Large steel wall panels, 2 mm thick and 1.6 to 3.2 m wide, drum and bow when someone leans on them. This part goes on the panel's inner face to stiffen it across its width. A second skin may lie 46 mm behind that face, and the folded edges leave 1,500 mm of free length for each piece. A push of 200 N at its middle should bend it by no more than 2 mm, taking it as carried at its ends. The outer face is painted and seen, so no fastening may show through. The wall stands indoors, beside welding. Production needs 120 a year.

Stiffness for little metal means putting material away from the panel's face, and 46 mm of depth is free. I fold a top-hat section from 2 mm DC01: 70 mm wide, 30 mm high, with a 22 mm brim on each side. It leaves 16 mm to the second skin. A flat bar of the same weight would add almost nothing.

The section's second moment is about 47,000 mm⁴. With 200 N in the middle of 1,400 mm it bends by 200 × 1,400³/(48 × 206,000 × 47,000) = 1.2 mm, at about 25 MPa. The panel itself adds some stiffness on top.

The brims lie flat on the panel and give room for spot welds, which leave no screw or hole on the outside. A pointed electrode would still dent the outer face and show through the paint, so a broad, flat copper one bears on that side, and any mark left is dressed smooth before coating. The length of 1,400 mm keeps clear of the folded edges. All the wide panels take the same piece, and the widest takes two in line. It is powder coated together with its panel.

CAD program (FreeCAD, mm):

```python
"""Stiffener."""

import math
import FreeCAD as App
import Part
from FreeCAD import Vector

SKIN = 2
BEND_R = 4
STIFFENER_L = 1400
PX = Vector(1, 0, 0)


def strip(points, t=SKIN, r=BEND_R):
    """The section of a bent sheet, in the YZ plane. The points run along one face, and the metal lies to their left."""
    points = [Vector(0, y, z) for y, z in points]
    ways = [(b - a).normalize() for a, b in zip(points, points[1:])]
    lefts = [PX.cross(way) for way in ways]
    start, end = [Part.LineSegment(points[k], points[k] + lefts[k] * t).toShape() for k in (0, -1)]
    sides = []
    for offset in (0, t):
        edges = []
        last = points[0] + lefts[0] * offset
        for corner, before, after, n0, n1 in zip(points[1:], ways, ways[1:], lefts, lefts[1:]):
            turn = math.atan2(before.cross(after).x, before.dot(after))
            radius = r + t if turn > 0 else -r
            centre = corner - before * abs(radius * math.tan(turn / 2)) + n0 * radius
            arc = [centre - n * (radius - offset) for n in (n0, (n0 + n1).normalize(), n1)]
            edges += [Part.LineSegment(last, arc[0]).toShape(), Part.Arc(*arc).toShape()]
            last = arc[2]
        edges.append(Part.LineSegment(last, points[-1] + lefts[-1] * offset).toShape())
        sides.append(edges)
    return Part.Face(Part.Wire(sides[0] + [end] + sides[1][::-1] + [start]))


length = STIFFENER_L
w = 70
h = 30
brim = 22

half = w / 2 - SKIN
section = strip([(-w / 2 - brim, 0), (-half, 0), (-half, h - SKIN), (half, h - SKIN), (half, 0), (w / 2 + brim, 0)])

result = section.translated(PX * (-length / 2)).extrude(PX * length)
Part.show(result)
```
